- **Job:** carry the rotor of a 1 kW servo motor and pass its torque to a pulley or coupling; 10,000 a year
- **Datum:** mounting face, plus to the rear
- **Output end:** 19 h6 from the face to -35; key 6 x 6 x 25 with one round end, its top 12 mm from the axis; M5 thread 15 deep with a centre
- **Seal:** lip on 20 mm, from 0.5 to 4.5
- **Front bearing:** 20 mm bore, 6.5 to 20.5, held both ways, with a DIN 471 ring in front
- **Rotor core with end rings:** 22 mm bore, 23 to 77, pressed on from the rear
- **Rear bearing:** 15 mm bore, 85 to 96, pressed on from the rear
- **Encoder magnet's holder:** rests on the end face at 101; peg 4.96 mm across, 6.5 long, glued in
- **Clearance:** a 14 mm hole surrounds the shaft from 98 on
- **Loads:** 340 N radial at -17.5, 98 N axial, 9.54 N m peak, 6,000 rpm

The bore sizes of the neighbours nearly fix the diameters, so the work is in their order and in how each piece is held. A 27 mm collar from 20.5 to 23 is the one high point. The front bearing comes against it from the front, and the core from the rear. Behind it the steps fall from 22 to 20, 15 and 12 mm, so each piece passes the seats behind its own.

C45 is strong enough: the belt bends the front bearing seat with 340 N x 31 mm = 10.5 N m, about 13 MPa. The shaft is turned from bar and the key seat milled. Bearing seats are ground to k5, with reliefs 0.2 mm deep at their shoulders for the wheel.

The core's seat is knurled to 22.08 mm and grips the 22 mm bores without a key. The output key seat is open at the tip and 5.97 mm wide, for a tight key. A hole 5 mm across and 8 deep in the tail takes the holder's peg.

CAD program (build123d, mm):

```python
"""Shaft."""

from math import radians, tan
from build123d import *

FRONT_BEARING, FRONT_BEARING_AT = (20, 47, 14), 6.5  # 6204-2RS C3, locates the rotor
REAR_BEARING, REAR_BEARING_AT = (15, 35, 11), 85  # 6202-2RS C3, floats
FRONT_BEARING_END = FRONT_BEARING_AT + FRONT_BEARING[2]
REAR_BEARING_END = REAR_BEARING_AT + REAR_BEARING[2]
SHAFT_GROOVE_D = 19
SHAFT_GROOVE_W = 1.3
STACK_AT = 26
STACK_L = 48
STACK_END = STACK_AT + STACK_L
SHAFT_D = 18.995
SHAFT_OUT = 35
KEY_W, KEY_L, KEY_FLOOR = 6, 25, 6
KEY_SEAT_W = KEY_W - 0.03  # P9
END_THREAD, END_THREAD_L, END_DRILL, END_DRILL_L, END_CONE = 5, 15, 4.2, 18, 7
SEAT_OVER, RELIEF_W, RELIEF_DEEP = 0.006, 1.3, 0.2  # bearing seats k5, with grinding reliefs
COLLAR_D, CORE_BORE, CORE_PRESS, NECK_D, TAIL_D, TAIL_END = 27, 22, 0.08, 20, 12, 101
PEG_HOLE, PEG_HOLE_L = 5, 8
BALANCE_T = 3
CORE_SEAT_AT, CORE_SEAT_END = STACK_AT - BALANCE_T, STACK_END + BALANCE_T


def lean(length, angle):
    """How far a face of that length leans at that draft."""
    return length * tan(radians(angle))


def outline(points, plane=Plane.XY):
    """A closed outline through (u, v); (u, v, r) is a rounded corner."""
    with BuildSketch(plane) as sketch:
        Polygon(*[p[:2] for p in points], align=None)
        for u, v, r in (p for p in points if len(p) == 3):
            fillet(sketch.vertices().sort_by_distance((u, v, 0))[0], r)
    return sketch.sketch


def section(points):
    """Half of a round piece's section, through (radius, z)."""
    return outline(points, Plane.XZ)


FRONT_SEAT_D, REAR_SEAT_D, CORE_SEAT_D = FRONT_BEARING[0] + SEAT_OVER, REAR_BEARING[0] + SEAT_OVER, CORE_BORE + CORE_PRESS
SHAFT_GROOVES = [  # diameter, station, width
    (SHAFT_GROOVE_D, FRONT_BEARING_AT - SHAFT_GROOVE_W, SHAFT_GROOVE_W),
    (FRONT_BEARING[0] - 2 * RELIEF_DEEP, FRONT_BEARING_END - RELIEF_W, RELIEF_W),
    (CORE_BORE - 2 * RELIEF_DEEP, CORE_SEAT_AT, RELIEF_W),
    (REAR_BEARING[0] - 2 * RELIEF_DEEP, REAR_BEARING_AT, RELIEF_W)]


def shaft_front(stock=0):
    """From the tip to the collar, with the grinding stock a side."""
    tip, seat = SHAFT_D / 2 + stock, FRONT_SEAT_D / 2 + stock
    return [(SHAFT_D / 2 - 0.5, -SHAFT_OUT), (tip, 0.5 + stock - SHAFT_OUT), (tip, -1), (seat, 0), (seat, FRONT_BEARING_END),
            (COLLAR_D / 2 - 0.3, FRONT_BEARING_END), (COLLAR_D / 2, FRONT_BEARING_END + 0.3), (COLLAR_D / 2, CORE_SEAT_AT)]


def shaft_rear(stock=0):
    """From the collar to the tail; the core's seat is knurled."""
    core, seat = CORE_SEAT_D / 2, REAR_SEAT_D / 2 + stock
    return [(core, CORE_SEAT_AT), (core, CORE_SEAT_END), (NECK_D / 2, CORE_SEAT_END + 2), (NECK_D / 2, REAR_BEARING_AT), (seat, REAR_BEARING_AT),
            (seat, REAR_BEARING_END - stock), (REAR_SEAT_D / 2 - 0.5, REAR_BEARING_END + 0.5), (TAIL_D / 2, REAR_BEARING_END + 0.5), (TAIL_D / 2, TAIL_END - 0.3), (TAIL_D / 2 - 0.3, TAIL_END)]


def key_outline(y, width):
    """The key and its seat, open at the shaft's tip, on a plane that far from the axis."""
    with BuildSketch(Plane.XZ.offset(-y)) as sketch:
        Rectangle(width, KEY_L - width / 2, align=(Align.CENTER, Align.MIN))
        with Locations((0, KEY_L - width / 2)):
            Circle(width / 2)
    return sketch.sketch


tip = -SHAFT_OUT
peg_hole = [(PEG_HOLE / 2 + 0.5, TAIL_END), (PEG_HOLE / 2, TAIL_END - 0.5 / tan(radians(30))), (PEG_HOLE / 2, TAIL_END - PEG_HOLE_L), (0, TAIL_END - PEG_HOLE_L - lean(PEG_HOLE / 2, 31))]
end_hole = [(0, tip + END_DRILL_L + lean(END_DRILL / 2, 31)), (END_DRILL / 2, tip + END_DRILL_L), (END_DRILL / 2, tip + END_THREAD_L), (END_THREAD / 2, tip + END_THREAD_L),
            (END_THREAD / 2, tip + lean((END_CONE - END_THREAD) / 2, 60)), (END_CONE / 2, tip)]
with BuildPart() as part:
    revolve(section(shaft_front() + shaft_rear() + peg_hole + end_hole), Axis.Z)
    for d, at, width in SHAFT_GROOVES:
        revolve(section([(d / 2, at), (d / 2 + 1, at), (d / 2 + 1, at + width), (d / 2, at + width)]), Axis.Z, mode=Mode.SUBTRACT)
    extrude(Pos(0, 0, tip) * key_outline(KEY_FLOOR, KEY_SEAT_W), amount=-KEY_W, mode=Mode.SUBTRACT)

result = part.part
```
